- Two of these, face to face, form the hub of a sprung rover wheel; each holds one bearing.
- Datum: the hub's end plane on that side. A 60 x 72 x 7 seal starts there on the arm side; on the other side a cap with a 71.9 mm spigot, 2 mm long.
- Bearing: 50 x 65 x 7, from 9 to 16 mm inward.
- Twelve 8 mm square bars, 120 mm long, join the pair. They start 5 mm inward, centred on an 86 mm circle, with M3 threads in their ends, and must not twist.
- A dust tube, 75 mm outside and 72 inside, starts 14.2 mm inward and needs an O-ring of 69 x 1.5.
- Wheel load up to 141 N, torque up to 15 N m, in fine sand.
- Eight needed a year.

Seal and cap both want a 72 mm bore, so one ring can serve either end. It is turned from 6061-T6, then milled and drilled.

The 72 mm bore is 8 mm deep. Behind it a 65.03 mm seat takes the bearing, which is bonded in, and a 61 mm shoulder stops it at 16 mm.

Outside, a 100 x 5 mm flange has twelve 3.4 mm holes on the 86 mm circle. At 15 N m each screw passes only 15 / 0.043 / 12 = 29 N. From 5 to 14 mm the collar has twelve milled flats, 78 mm across. Every bar lies on a flat over 9 mm of its length, so a single end screw is enough and the bar cannot turn.

The last 5 mm is a 71.7 mm spigot that centres the dust tube. Its groove, 69.6 mm across and 2.2 wide, leaves 1.2 mm for the 1.5 mm O-ring, a squeeze of a fifth.

The model, in CadQuery:

```python
"""Hub ring."""

import math
import cadquery as cq

EDGE = 0.5  # chamfer on turned corners
BOND = 0.03  # play of a seat that is bonded with retaining compound
CLEAR = {2.5: 2.9, 3: 3.4, 4: 4.5, 5: 5.5}  # ISO 273
HUB_BEARING, HUB_SEAL = (50, 65, 7), (60, 72, 7)  # 6810; DIN 3760
SLEEVE_SHOULDER = 14
HUB_D, HUB_MIDDLE, HUB_FLANGE_T, HUB_COLLAR, HUB_RING_L, HUB_FLATS = 100, 70, 5, 14, 19, 78
HUB_TUBE_D, HUB_TUBE_WALL, HUB_O_RING, HUB_O_RING_Z = 75, 1.5, (69, 1.5), 16.4
LEAVES = 12
BAR = 8
BAR_L = 120


def sin(a):
    return math.sin(math.radians(a))


def cos(a):
    return math.cos(math.radians(a))


def circle_of(pcd, count, start=0):
    return [(pcd / 2 * cos(start + 360 * k / count), pcd / 2 * sin(start + 360 * k / count)) for k in range(count)]


HUB_FACE = HUB_MIDDLE - BAR_L / 2 - HUB_FLANGE_T  # end plane of the hub ring on the arm side, from the face of the sleeve that carries both bearings
HUB_SEAT = SLEEVE_SHOULDER - HUB_FACE  # where the bearing begins, from the ring's face
BAR_PCD = HUB_FLATS + BAR
BAR_SCREWS = circle_of(BAR_PCD, LEAVES)
HUB_TUBE_BORE = HUB_TUBE_D - 2 * HUB_TUBE_WALL
HUB_COLLAR_CORNERS = circle_of(HUB_FLATS / cos(180 / LEAVES), LEAVES, 180 / LEAVES)

flange = cq.Workplane("XY").circle(HUB_D / 2).extrude(HUB_FLANGE_T).edges("%CIRCLE").chamfer(EDGE)

# a flat of the collar faces each bar
collar = (
    cq.Workplane("XY", origin=(0, 0, HUB_FLANGE_T))
    .polyline(HUB_COLLAR_CORNERS)
    .close()
    .extrude(HUB_COLLAR - HUB_FLANGE_T)
)

spigot = (
    cq.Workplane("XY", origin=(0, 0, HUB_COLLAR))
    .circle((HUB_TUBE_BORE - 0.3) / 2)
    .extrude(HUB_RING_L - HUB_COLLAR)
    .faces(">Z").edges().chamfer(EDGE)
)

# seats of the seal and the bearing, and the shoulder behind them
seal_r, seal_end = HUB_SEAL[1] / 2, HUB_SEAL[2] + 1
bearing_r, bearing_end = (HUB_BEARING[1] + BOND) / 2, HUB_SEAT + HUB_BEARING[2]
shoulder_r = (HUB_BEARING[1] - 4) / 2
bore = (
    cq.Workplane("XZ")
    .polyline([
        (0, 0),
        (seal_r + EDGE, 0),
        (seal_r, EDGE),
        (seal_r, seal_end),
        (bearing_r + EDGE, seal_end),
        (bearing_r, seal_end + EDGE),
        (bearing_r, bearing_end),
        (shoulder_r + EDGE, bearing_end),
        (shoulder_r, bearing_end + EDGE),
        (shoulder_r, HUB_RING_L - EDGE),
        (shoulder_r + EDGE, HUB_RING_L),
        (0, HUB_RING_L),
    ])
    .close()
    .revolve(360, (0, 0, 0), (0, 1, 0))
)

# the tube squeezes its O-ring by a fifth
groove = (
    cq.Workplane("XY", origin=(0, 0, HUB_O_RING_Z - 1.1))
    .circle(HUB_TUBE_BORE / 2)
    .circle((HUB_TUBE_BORE - 1.6 * HUB_O_RING[1]) / 2)
    .extrude(2.2)
)

bar_screws = cq.Workplane("XY").pushPoints(BAR_SCREWS).circle(CLEAR[3] / 2).extrude(HUB_FLANGE_T)

result = flange.union(collar).union(spigot).cut(bore).cut(groove).cut(bar_screws)
```
